Two equal plates clamp the foot of a toy gantry's mast between them, one in front and one behind. They must carry the following, all on 4.9 mm pins square to the plate. Datum is the first pin; x runs across and z up.

- Gripper head: pins at x = 0 and x = 32.
- Mast rods' sockets: pins at x = 8 and x = 24.
- Sensor hanger, on the front plate: a further pin at x = 16.
- Lead clip, on the rear plate: a pin at x = 0, z = 8.
- Each plate fills one 8 mm layer; the drive chain runs close to its inner face.
- With the mast right up, the carriage's frame is 19.9 mm above the pin row.
- The lift puts at most 4 N through the pair.

10,000 a year, for indoor use.

Five pins in a row and one above the first make an L. The beam is injection-moulded ABS: five holes at 8 mm along the foot and two more up one side. The uppermost hole is free in this build. The arm ends 16 + 3.7 = 19.7 mm above the row, just under the carriage's frame, so a third hole would strike it.

Outside it measures 39.4 x 23.4 mm, with arms 7.4 mm wide. The thickness of 7.8 mm leaves 0.2 mm in its layer, which keeps the plate off the chain that rides on the mast with it. Counterbores of 6.2 x 0.8 mm take half of each pin's collar, so that the layers close up, and give the lips at the pins' ends room to snap out.

With 4 N shared between two plates, stress plays no part; hole pitch and clearance set every size. Pockets between the holes, from both faces, even out the walls, and the outside is drafted from its middle plane for a two-part mould.

CAD program (FreeCAD, mm):

```python
"""L beam 3x5, flat in the xy plane, its first hole at the origin. The brief's z is y here; z runs through the thickness, from its middle."""

import math
import FreeCAD as App
import Part
from FreeCAD import Vector

PITCH, HALF = 8.0, 4.0
HOLE_D = 4.9
SEAT_D, SEAT_AT = 6.2, 3.1  # counterbore, and its floor from the middle of the beam
BEAM_W = 7.4
BEAM_T = 7.8
DRAFT = 0.7
O, X, Y, Z = Vector(0, 0, 0), Vector(1, 0, 0), Vector(0, 1, 0), Vector(0, 0, 1)
SIDES = (-1, 1)


def polygon(points):
    return Part.Face(Part.makePolygon(points + points[:1]))


def beam_body(long, short):
    """The L without its holes, drafted from its middle toward both faces."""
    w = BEAM_W / 2
    inset = BEAM_T / 2 * math.tan(math.radians(DRAFT))
    faces = []
    for s in SIDES:
        h = s * BEAM_T / 2

        def flank(x, y, dx, dy):
            """A line up the drafted wall, from the middle of the beam to its face."""
            return Part.makeLine(Vector(x, y, 0), Vector(x + dx * inset, y + dy * inset, h))

        if s > 0:
            # the inner corner opens into a slim cone on the upper side
            inner = [
                flank(w, w, 0, -1).extrude(X * (long - w)),
                flank(w, w, -1, 0).revolve(Vector(w, w, 0), Z, 90),
                flank(w, w, -1, 0).extrude(Y * (short - w)),
            ]
        else:
            # and stays sharp on the lower side
            corner, drawn_in = Vector(w, w, 0), Vector(w - inset, w - inset, h)
            inner = [
                polygon([corner, Vector(long, w, 0), Vector(long, w - inset, h), drawn_in]),
                polygon([corner, Vector(w, short, 0), Vector(w - inset, short, h), drawn_in]),
            ]
        # counterclockwise, so that their rims follow one another
        walls = [
            flank(0, -w, 0, 1).extrude(X * long),
            flank(long, -w, 0, 1).revolve(Vector(long, 0, 0), Z, 180),
            *inner,
            flank(w, short, -1, 0).revolve(Vector(0, short, 0), Z, 180),
            flank(-w, 0, 1, 0).extrude(Y * short),
            flank(-w, 0, 1, 0).revolve(O, Z, 90),
        ]
        rim = [e for f in walls for e in f.Edges if all(abs(v.Z - h) < 1e-6 for v in e.Vertexes)]
        faces += walls + [Part.Face(Part.Wire(rim))]
    return Part.Solid(Part.Shell(faces))


def hole_room():
    """The room of a pin hole with its counterbores, drafted from its middle."""
    slope = math.tan(math.radians(DRAFT))
    r, seat = HOLE_D / 2, SEAT_D / 2
    profile = polygon([
        Vector(0, 0, -HALF),
        Vector(0, seat + 0.02, -HALF),
        Vector(0, seat, -SEAT_AT),
        Vector(0, r + SEAT_AT * slope, -SEAT_AT),
        Vector(0, r, 0),
        Vector(0, r + SEAT_AT * slope, SEAT_AT),
        Vector(0, seat, SEAT_AT),
        Vector(0, seat + 0.02, HALF),
        Vector(0, 0, HALF),
    ])
    return profile.revolve(O, Z, 360)


def core_out():
    """The waisted pocket between two holes of a beam."""
    w = BEAM_W / 2 - 1.1
    room = Part.makeBox(3.6, 2 * w, SEAT_AT - 1, Vector(-1.8, -w, 1))
    for s in SIDES:
        room = room.cut(Part.makeCylinder(HOLE_D / 2 + 0.95, SEAT_AT, Vector(s * PITCH / 2, 0, 0.5)))
    flare = math.tan(math.radians(2))
    mouth = polygon([
        Vector(-3, -w, SEAT_AT),
        Vector(-3, w, SEAT_AT),
        Vector(-3, w + flare, SEAT_AT + 1),
        Vector(-3, -w - flare, SEAT_AT + 1),
    ]).extrude(X * 6)
    return room.fuse(mouth)


rows = "ooooo o o"
grid = [(i, j) for j, row in enumerate(rows.split()) for i in range(len(row))]
pairs = [(a, b) for a in grid for b in ((a[0] + 1, a[1]), (a[0], a[1] + 1)) if b in grid]

part = beam_body(4 * PITCH, 2 * PITCH)

hole, core = hole_room(), core_out()
rooms = [hole.translated(Vector(i * PITCH, j * PITCH, 0)) for i, j in grid]
for a, b in pairs:
    middle = Vector((a[0] + b[0]) * HALF, (a[1] + b[1]) * HALF, 0)
    for flip in (0, 180):
        room = core.rotated(O, X, flip).rotated(O, Z, 90 * (b[1] - a[1]))
        rooms.append(room.translated(middle))

result = part.cut(rooms).removeSplitter()
Part.show(result)
```
